Design the front cover of a small indoor robot. Sizes are from the robot's centre on the floor.

- It stands on a floor plate 34 high. M4 screws come from below at 55 left and right, 313 ahead, and at 158 left and right, 276 ahead.
- A rubber safety edge surrounds it on a radius of 332.8, with corners of 101.8, up to 38 high; it takes the bumps.
- The side covers end 198.7 ahead and are 436 wide overall.
- A scanner, 40 square, stands 263 ahead in the middle. It looks out between 146 and 162 high, and nothing may block it.
- A lift needs the deck open, 340 wide with corners rounded 20, up to 231 ahead.
- A grille fills a six-sided opening: half widths 83 at 106 high, 116 at 90, 95 at 50. Its screws are at ±78, 99 high, 314 ahead.
- Two headlamps show between 94 and 205 to either side, 101 to 128 high.
- Painted, removable; 150 a year.

One panel has to carry a curved skin, lamp windows, a grille seat and fixing lugs, the same on every robot. I mould it in ABS, which paints well. At 150 a year the tool is a large share of each piece, so the shape must let it open simply: everything is drawn forward, with half a degree of draft or more on lugs, bosses and openings.

The skin lies on a radius of 332, with corners of 101, 0.8 inside the safety edge, and leans back above 97 high. The bonnet rises rearward but stays below 146, so the scanner sees over it. A notch gives the scanner 1 mm on each side at its front and 1.7 at its back. The rear edge stops 1 mm short of the side covers.

The skin is 3 mm thick, but 2.3 in the lowered strip round the bonnet's edge, with 1.5 mm inside radii, and the intakes' walls run from 2.1 on the ramp to 3.9 on the outer side. Four drafted lugs lie on the floor plate and take M4 inserts, so that no screw shows; the inserts' holes lie across the draw, and are drilled after moulding. Two bosses behind the grille hang on webs that run up into the bonnet. Webs only 10.5 high would end in the brow and join the skin over 2.6 by 3.2 mm: a push of 12 N on the middle of the grille, 30 mm lower, would bring both to 40 MPa, where ABS yields. These are weakest just below the skin, where each is 2.4 thick and 7 deep, 28 mm above the push; there they reach 40 MPa at about 56 N. They are as thick as the bonnet's lowered strip above them, and nearly as thick as the brow ahead of them, so they leave sink marks in both, which are filled before painting; thinner webs would take less. Open intakes with a slanted blade flank the grille; they are there for looks.

The model, in CadQuery:

```python
"""Nose."""

import math
import cadquery as cq

SIDES = (-1, 1)  # right, left
DRAFT = 1


def paired(spots):
    """These places and their mirror images."""
    return [(side * x, y) for side in SIDES for x, y in spots]


def about(at, spots):
    return [(at[0] + x, at[1] + y) for x, y in spots]


def figure(plane, points, grow=0):
    """The outline of a polygon on this plane, grown or shrunk all round."""
    corners = [cq.Vector(*p) for p in points]
    if sum(a.cross(b).z for a, b in zip(corners, corners[1:] + corners[:1])) < 0:
        corners.reverse()
    outward = [(b - a).normalized().cross(cq.Vector(0, 0, 1)) for a, b in zip(corners, corners[1:] + corners[:1])]
    grown = [p + (a + b) * (grow / (1 + a.dot(b))) for p, a, b in zip(corners, outward[-1:] + outward, outward)]
    return cq.Wire.makePolygon([plane.toWorldCoords(p) for p in grown], close=True)


def ruled(*outlines):
    """The straight-sided solid between these outlines."""
    return cq.Workplane(obj=cq.Solid.makeLoft(list(outlines), True))


LENGTH = 678
WIDTH = 450
EDGE_PROUD = 7
BODY_X, BODY_R = WIDTH / 2 - EDGE_PROUD, LENGTH / 2 - EDGE_PROUD
CORNER_R = 101
CORNER_X = BODY_X - CORNER_R
CORNER_Y = math.sqrt((BODY_R - CORNER_R) ** 2 - CORNER_X**2)
WALL = 3
SEAM = 0.5
INSIDE_R, ROOT_R = WALL / 2, 0.8  # where the shell's walls meet, and at the roots of the intakes
FLOOR_Z = 28
FLOOR_T = 6
FLOOR_TOP = FLOOR_Z + FLOOR_T
BROW_Z, BROW_LEAN = 97, 17
BAY_X, BAY_FRONT, BAY_CORNER = 173, -231, 20
BONNET = [(-340, 110, 110, 0.3), (-305, 123, 116, 0.6), (-270, 132.5, 122, 2), (-235, 139, 128, 3.5), (-190, 145, 134, 4)]
BONNET_CROWN, BONNET_RAMP, BONNET_LINE, BONNET_STEP = 2, 14, 15, 0.7
TAIL_TOP = 158.5
LUG_W, LUG_T, LUG_REACH, LUG_RISE, INSERT_D = 12, 4.4, 18, 0.24, 5
NOSE_LUGS = paired([(55, -313), (158, -276)])
CHEEK_ANGLE = 36
LAMP = [(201, 128), (205, 123), (205, 106), (172, 105), (132, 101), (94, 112), (153, 119), (180, 125)]
LAMP_DEPTH, LAMP_TAPER = (-320, -205), 0.9
LAMP_END = ((205.5, 123), (205.5, 106.5))
INTAKE_MOUTH = [(20, 102), (-32, 100.5), (-83, 91), (-107, 50), (-5, 51), (31, 49), (23, 88)]
INTAKE_THROAT = [(18, 99), (-30, 96), (-47, 86), (-66, 55), (-5, 55), (28, 53), (21, 87)]
INTAKE_BACK = 305
INTAKE_FRONT = 319
DUCT_T = 2.5
INTAKE_LAND = cq.Vector(0, 2, 0)  # the throat runs on straight this far, so that the ramp has no feather edge
FIN, FIN_DEPTH = [(207, 99), (203, 100), (186, 49), (190, 48)], ((-215, 0.3), (-285, -0.7))
GRILLE = [(83, 106), (116, 90), (95, 50), (-95, 50), (-116, 90), (-83, 106)]
GRILLE_SCREWS = paired([(78, 99)])
GRILLE_SEAT_Y = -314
SILL_W, SILL_H, SILL_DEPTH = 192, 4, 1.4  # the bevel under the grille
PILOT_D = 2.3  # for thread-forming screws of 2.9
SCANNER_W = 40
SCANNER_Y = -263


def plan(inset=0, z=0):
    """The body's outline at this height: both ends lie on the turning circle."""
    x, r, big = BODY_X - inset, CORNER_R - inset, BODY_R - inset
    tx, ty = (v * big / (BODY_R - CORNER_R) for v in (CORNER_X, CORNER_Y))
    half = math.atan2(CORNER_Y, CORNER_X) / 2
    mx, my = CORNER_X + r * math.cos(half), CORNER_Y + r * math.sin(half)
    return (
        cq.Workplane("XY", origin=(0, 0, z))
        .moveTo(x, CORNER_Y)
        .threePointArc((mx, my), (tx, ty))
        .threePointArc((0, big), (-tx, ty))
        .threePointArc((-mx, my), (-x, CORNER_Y))
        .lineTo(-x, -CORNER_Y)
        .threePointArc((-mx, -my), (-tx, -ty))
        .threePointArc((0, -big), (tx, -ty))
        .threePointArc((mx, -my), (x, -CORNER_Y))
        .close()
    )


def across(y):
    """The upright plane across the robot at y; it faces forward."""
    return cq.Plane((0, y, 0), (1, 0, 0), (0, -1, 0))


def cheek(side, out):
    """The plane across a front corner, this far from the robot's middle; it faces outward."""
    c, s = math.cos(math.radians(CHEEK_ANGLE)), math.sin(math.radians(CHEEK_ANGLE))
    return cq.Plane((side * s * out, -c * out, 0), (c, side * s, 0), (side * s, -c, 0))


def ahead(plane):
    """All that lies in front of a plane."""
    return cq.Workplane(plane).box(2 * LENGTH, 2 * LENGTH, LENGTH, centered=(True, True, False))


def handed(plane, side, points, grow=0):
    return figure(plane, [(side * x, z) for x, z in points], grow)


def roof(drop=0):
    """All that lies under the bonnet: crowned, with a crease toward each wing."""
    sections = []
    for y, z, crease, step in BONNET:
        top, foot = z - drop, crease + BONNET_RAMP
        wing = top - BONNET_CROWN - step
        sections.append(
            cq.Workplane(across(y))
            .moveTo(-crease, top - BONNET_CROWN)
            .threePointArc((0, top), (crease, top - BONNET_CROWN))
            .lineTo(foot, wing)
            .lineTo(WIDTH / 2, wing + 1)
            .lineTo(WIDTH / 2, -LENGTH)
            .lineTo(-WIDTH / 2, -LENGTH)
            .lineTo(-WIDTH / 2, wing + 1)
            .lineTo(-foot, wing)
            .close()
            .val()
        )
    return cq.Workplane(obj=cq.Solid.makeLoft(sections))


def nose_body(inset=0, base=FLOOR_TOP):
    """The solid nose, this far under its skin."""
    return (
        plan(inset, base)
        .extrude(BROW_Z - base)
        .union(plan(inset, BROW_Z).extrude(TAIL_TOP - BROW_Z, taper=BROW_LEAN))
        .intersect(roof(inset))
    )


def nose_room(inset=WALL):
    """The hollow of the nose, rounded where brow and bonnet meet."""
    return (
        nose_body(inset, 0)
        .faces("%CONE")
        .edges()
        .filter(lambda e: min(v.Z for v in e.Vertices()) > BROW_Z + 1)
        .fillet(INSIDE_R)
    )


def bay():
    """The opening in the deck that the lift stands in; it narrows a little toward the front, for draft."""
    slope = math.tan(math.radians(DRAFT))
    narrow = lambda y: BAY_X - (abs(y) - CORNER_Y) * slope
    opening = (
        cq.Workplane("XY")
        .polyline([(s * narrow(y), y) for s in SIDES for y in (BAY_FRONT, 0)[::s]])
        .close()
        .extrude(TAIL_TOP)
        .edges("|Z")
        .edges("<Y")
        .fillet(BAY_CORNER)
    )
    # notch for the scanner
    wide, front, depth = SCANNER_W / 2 + 2, SCANNER_Y - SCANNER_W / 2 - 1, 60
    half = wide - depth * slope
    notch = (
        cq.Workplane("XY")
        .polyline([(-half, front), (half, front), (wide, front + depth), (-wide, front + depth)])
        .close()
        .extrude(TAIL_TOP)
    )
    return opening.union(notch)


def lug(x, y):
    """A drafted lug that lies on the floor plate and runs out to the wall"""
    return (
        cq.Workplane("XZ", origin=(x, y + LUG_W / 2, FLOOR_TOP + LUG_T / 2))
        .rect(LUG_W - 2 * LUG_RISE, LUG_T - 2 * LUG_RISE)
        .workplane(offset=LUG_W / 2 + LUG_REACH)
        .rect(LUG_W, LUG_T)
        .loft()
        .intersect(plan(2).extrude(TAIL_TOP))
    )


def scoop(side, grow=0, land=True):
    """The hollow of an intake: a ramp from the grille down to its throat."""
    back, front = cheek(side, INTAKE_BACK), cheek(side, INTAKE_FRONT)
    throat, mouth = handed(back, side, INTAKE_THROAT, grow), handed(front, side, INTAKE_MOUTH, grow)
    hollow = ruled(throat, mouth)
    if land:
        hollow = ruled(handed(back, side, INTAKE_THROAT, grow - 0.1).translate(INTAKE_LAND), throat).union(hollow)
    return hollow.union(ruled(mouth, handed(front, side, INTAKE_MOUTH, grow + 0.7).translate(cq.Vector(0, -30, 0))))


def fin(side):
    """The slanted blade in an intake."""
    blade = ruled(*[handed(across(y), side, FIN, grow) for y, grow in FIN_DEPTH])
    return blade.intersect(ahead(cheek(side, INTAKE_BACK)).translate(INTAKE_LAND))


def lamp_room(side, outline=tuple(LAMP)):
    """A lamp's outline, drawn through the nose with draft."""
    return ruled(*[handed(across(y), side, outline, taper) for y, taper in zip(LAMP_DEPTH, (LAMP_TAPER, -LAMP_TAPER))])


def brow(x, z):
    """The place on the left corner of the brow at this spot of the front view, and the way the skin faces there."""
    lean = math.tan(math.radians(BROW_LEAN))
    r = CORNER_R - (z - BROW_Z) * lean
    reach = math.sqrt(r**2 - (x - CORNER_X) ** 2)
    return cq.Vector(x, -CORNER_Y - reach, z), cq.Vector(x - CORNER_X, -reach, r * lean)


def square_end(high, low):
    """The plane square to the nose's skin through two places of the front view; it faces forward. Toward the flank a lamp's outline grazes the skin, and would leave feather edges."""
    (a, normal), (b, _) = brow(*high), brow(*low)
    return cq.Plane(b, None, normal.cross(a - b))


def lamp_land():
    """What the land at the outer end of the left lamp's window takes off the nose."""
    tip = lamp_room(1, about((-2, 0), LAMP_END) + about((2, 0), LAMP_END[::-1]))
    return tip.intersect(ahead(square_end(*LAMP_END)))


def grille_room(back):
    """The grille's opening from the front as far as this y."""
    grow, depth = 0.02 * (GRILLE_SEAT_Y - back), 45
    return ruled(
        figure(across(back), GRILLE, grow),
        figure(across(back - depth), GRILLE, grow + depth * math.tan(math.radians(1.2))),
    )


def sill():
    """What the bevel under the grille takes off the nose."""
    top = GRILLE[2][1]
    return (
        cq.Workplane("XZ")
        .polyline([(BODY_R - SILL_DEPTH, top), (BODY_R + SILL_DEPTH, top), (BODY_R + SILL_DEPTH, top - 2 * SILL_H)])
        .close()
        .revolve(360, (0, 0, 0), (0, 1, 0))
        .intersect(
            cq.Workplane("XY").box(SILL_W, LENGTH, TAIL_TOP, centered=(True, False, False)).translate((0, -LENGTH, 0))
        )
    )


def touches(edge, shape):
    """Whether the middle of an edge lies on this shape."""
    return cq.Vertex.makeVertex(*edge.positionAt(0.5).toTuple()).distance(shape) < 0.01


def hollow_nose():
    """The hollow, but for the walls of the intakes."""
    room = nose_room()
    skin = room.shells().val()
    for side in SIDES:
        duct = scoop(side, DUCT_T, land=False).translate(INTAKE_LAND)
        room = (
            room.cut(duct)
            .edges()
            .filter(lambda e: touches(e, skin) and touches(e, duct.val()))
            .fillet(ROOT_R)
        )
    return room


def grille_bosses():
    """Bosses behind the grille, each on a web that runs up into the bonnet."""
    depth = BODY_R + GRILLE_SEAT_Y + 7
    return (
        cq.Workplane(cq.Plane((0, -BODY_R, 0), (-1, 0, 0), (0, 1, 0)))
        .pushPoints(GRILLE_SCREWS)
        .circle(3.6)
        .extrude(depth, taper=DRAFT)
        .pushPoints(about((0, 11), GRILLE_SCREWS))
        .rect(3.2, 22)
        .extrude(depth, taper=DRAFT)
        .intersect(nose_body(2))
        .cut(grille_room(GRILLE_SEAT_Y).translate((0, 0, -0.3)))
    )


def moulded_nose():
    # the bonnet stands proud of its shut line
    shut_line = (
        plan(-1)
        .extrude(TAIL_TOP)
        .cut(plan(BONNET_LINE).extrude(TAIL_TOP))
        .cut(roof(BONNET_STEP))
    )
    nose = (
        nose_body()
        .cut(shut_line)
        .cut(hollow_nose())
        .cut(grille_room(-300))
        .cut(sill())
        .union(grille_bosses())
    )
    for side in SIDES:
        nose = (
            nose.cut(scoop(side))
            .union(fin(side).intersect(nose_body(0.5)))
            .cut(lamp_room(side))
        )
    land = lamp_land()
    nose = (
        nose.cut(land)
        .cut(land.mirror("YZ"))
        .cut(bay())
        .intersect(ahead(across(-CORNER_Y - SEAM)))
    )
    for x, y in NOSE_LUGS:
        nose = nose.union(lug(x, y))
    pilots = cq.Workplane(across(GRILLE_SEAT_Y)).pushPoints(GRILLE_SCREWS).circle(PILOT_D / 2).extrude(-8)
    return nose.cut(pilots)


inserts = (
    cq.Workplane("XY", origin=(0, 0, FLOOR_TOP))
    .pushPoints(NOSE_LUGS)
    .circle(INSERT_D / 2)
    .extrude(LUG_T + 1)
)

result = moulded_nose().cut(inserts)
```
